An oven chamber is fixed at its front and grows rearward as it heats. Its back needs a support that lets it move and passes little heat. Datum: middle of the supporting deck bearer; y rearward, z up from the deck, mm.

- The chamber's floor, 1.2 mm stainless at 350 °C, is at z 100. The part moves with it.
- The deck is galvanised sheet, backed by a bearer from y -20 to 20, a tube whose top is flat from y -16 to 16. The foot must stay over the bearer hot and cold.
- Travel: 5 rearward at each heating.
- Load: 1000 N downward.
- Deck screws at x ±360 limit its length.
- Mineral wool fills the space round it and can be cut to enter it from the front.
- 120 a year.

Heat and travel shape this part more than the load does. It is a channel folded from 1.5 mm stainless 304, 100 mm high and 500 mm long, with a cheek welded into each end, and open to the front so that wool can fill it. Stainless conducts poorly and can be welded straight to the chamber.

The flanges are 30 mm wide. The foot sits from y -15 to 15 when cold, and 5 mm of growth brings its rear edge to y 20. The web, which carries the load, then stands up to 4 mm past the bearer's flat top, and the deck's 1 mm sheet bridges that. 1000 N over 500 mm is 2 N/mm, which at 4 mm bends the sheet with 2 x 4 / (1² / 6) = 48 N/mm², and it yields at 140 N/mm² or more. At the ends the cheeks reach forward over the flat top and stand on it.

Four slots of 90 x 40 mm leave 140 mm of the web's 500 mm. That roughly halves the heat it conducts, from about 40 W to 20 W. The remaining section is 140 x 1.5 = 210 mm², so 1000 N gives about 5 N/mm².

Friction bends the web far more. At a coefficient of 0.3 the foot needs 300 N to slide, and 50 mm up, at the slots, that makes 15 000 N mm. The 140 mm left there have a section modulus of 140 x 1.5² / 6 = 52.5 mm³, which gives about 290 N/mm², while 304 yields at about 130 N/mm² at 200 °C. Alone, the web would bend before the foot slides. Each end of the channel therefore has a cheek of the same sheet, 97 x 28.5 mm, welded to the web and both flanges. Each cheek takes 150 N at 100 mm, or 15 000 / (1.5 x 28.5² / 6) = 74 N/mm², and 304 bears about 100 N/mm² at 350 °C. Between the cheeks the foot carries the friction as a flat beam, with 300 x 497 / 8 = 18 600 N mm on 1.5 x 30² / 6 = 225 mm³, or 83 N/mm², and it is cooler there.

The two cheeks conduct about 4 W more, which makes about 24 W. They bar wool that slides in from the side, so the channel is first filled from the front with a strip of its own. The wool's designer is asked for this strip, 497 x 97 x 28 mm, for a floor board that ends in front of the channel, and for a short piece beside each end.

Laser cutting makes the slots in the same pass as the outline.

The part in OpenSCAD (millimetres):

```openscad
// Saddle. Carries the back of the liner and slides on the deck; the slots keep the heat in.

$fn = 96;

STOUT = 1.5;
WOOL = 100;
WORK_W = 500;
SADDLE_FLANGE = 30;
SADDLE_SLOT = [90, 40];
SADDLE_PITCH = 120;
SADDLE_SLOTS = 4;

eps = 0.01;
half = SADDLE_FLANGE / 2;

// A block with two round corners at the web; inset from the top, the bottom and the web.
module block(inset, r, overlap = 0) {
    hull() {
        translate([-half - overlap, inset])
            square([1, WOOL - 2 * inset]);
        for (z = [inset + r, WOOL - inset - r])
            translate([half - inset - r, z])
                circle(r);
    }
}

// The section of the sheet, bent at both corners of the web.
module folded(t) {
    difference() {
        block(0, 2 * t);
        block(t, t, eps);
    }
}

// Welded into each end, it takes the friction at the foot; drawn half a sheet into web and flanges.
module cheek() {
    linear_extrude(STOUT, center = true)
        block(STOUT / 2, 1.5 * STOUT);
}

module slot(size) {
    hull()
        for (side = [-1, 1])
            translate([side * (size[0] - size[1]) / 2, 0])
                circle(d = size[1]);
}

module saddle() {
    difference() {
        rotate([90, 0, 90]) {
            linear_extrude(WORK_W, center = true)
                folded(STOUT);
            for (side = [-1, 1])
                translate([0, 0, side * (WORK_W - STOUT) / 2])
                    cheek();
        }
        for (i = [0 : SADDLE_SLOTS - 1])
            translate([(i - (SADDLE_SLOTS - 1) / 2) * SADDLE_PITCH, SADDLE_FLANGE, WOOL / 2])
                rotate([90, 0, 0])
                    linear_extrude(SADDLE_FLANGE)
                        slot(SADDLE_SLOT);
    }
}

saddle();
```
